- Takes the pull of a cargo hook at the centre of an aircraft's floor plate and carries it out to where the arms' root blocks stand.
- Datum: the plate's centre and top face. The plate is 5 mm thick, too thin to carry the load alone.
- An M20 stud comes up through the centre and reaches 32 mm above the plate. Its nut is 10 mm high and bears on a 27 mm face.
- Eight root blocks begin 351 mm from the centre, at 22.5° and every 45° from there. Just inside them, at radius 336, the plate has a 6.6 mm hole on each of these lines. A rubber tube plug, 50 mm across, stands 5 mm in from each block's inner face, with its centre 30 mm above the plate.
- Four gel mounts with M4 studs, 10 mm long, stand on the part at radius 110, at 22.5°, 157.5°, 202.5° and 337.5°.
- Electrical units fill the bays between those lines.
- Load: 5.6 kN downward at the centre, from 300 kg at 1.9 times its weight.
- Dry inside the hub. 40 a year.

The load starts at one point and should end at eight, so the part is a star with a spoke on each root block's line. The bays between stay free.

- **Material:** 20 mm 7075-T6 plate, water-jet cut, then drilled and tapped. A laser would leave fine cracks in the edges of this alloy. With the nut it takes 30 of the stud's 32 mm.
- **Spokes:** they taper from 32 to 16 mm wide, as the bending falls toward the tip. Each carries 5,600 / 8 = 700 N.
- **Weakest section:** at a gel mount's thread, radius 110, 24 mm of width remain. 700 × 226 = 158 N m on 1,620 mm³ gives 98 MPa, against a yield of about 500.
- **Crotches:** 12 mm radii between the spokes avoid notches beside the nut.
- **Tips:** they end at 345 mm, 6 mm short of the blocks and 1 mm short of the tube plugs. M6 threads at radius 336 take screws from below.

CAD program (CadQuery, mm):

```python
"""Load spider."""

import math
import cadquery as cq


def sin(degrees):
    return math.sin(math.radians(degrees))


def cos(degrees):
    return math.cos(math.radians(degrees))


def tan(degrees):
    return math.tan(math.radians(degrees))


ARM_COUNT = 8
ARM_STEP = 360 / ARM_COUNT
ARM_ANGLES = [ARM_STEP * (k + 0.5) for k in range(ARM_COUNT)]
SPIDER_T, SPIDER_R, SPIDER_ROOT_W, SPIDER_TIP_W, SPIDER_BOLT_R = 20, 345, 32, 16, 336
CLEVIS_M = 20
DAMPER_R = 110
LEG_ARMS = (0, 3, 4, 7)


def around(angles, points):
    """Those points, repeated at each angle about the hub's axis."""
    return [(x * cos(a) - y * sin(a), x * sin(a) + y * cos(a)) for a in angles for x, y in points]


SPIDER_HOLES = around(ARM_ANGLES, [(SPIDER_BOLT_R, 0)])
DAMPER_HOLES = around([ARM_ANGLES[k] for k in LEG_ARMS], [(DAMPER_R, 0)])
SPIDER_TAPS = {4: DAMPER_HOLES, 6: SPIDER_HOLES}


def make_load_spider():
    """Spreads the hook's pull over the lower plate, out to where the root blocks begin"""
    crotch = SPIDER_ROOT_W / 2 / tan(ARM_STEP / 2)
    spoke = [(crotch, -SPIDER_ROOT_W / 2), (SPIDER_R, -SPIDER_TIP_W / 2), (SPIDER_R, SPIDER_TIP_W / 2)]
    spider = (
        cq.Workplane("XY")
        .polyline(around(ARM_ANGLES, spoke))
        .close()
        .extrude(SPIDER_T)
        .edges("|Z")
        .filter(lambda e: math.hypot(e.Center().x, e.Center().y) < SPIDER_R / 2)
        .fillet(12)
        .edges("|Z")
        .filter(lambda e: math.hypot(e.Center().x, e.Center().y) > SPIDER_R)
        .fillet(5)
    )
    spider = spider.faces(">Z").workplane(origin=(0, 0, SPIDER_T)).hole(CLEVIS_M + 0.5)
    for m, points in SPIDER_TAPS.items():
        spider = spider.faces(">Z").workplane(origin=(0, 0, SPIDER_T)).pushPoints(points).hole(m)
    return spider


result = make_load_spider()
```
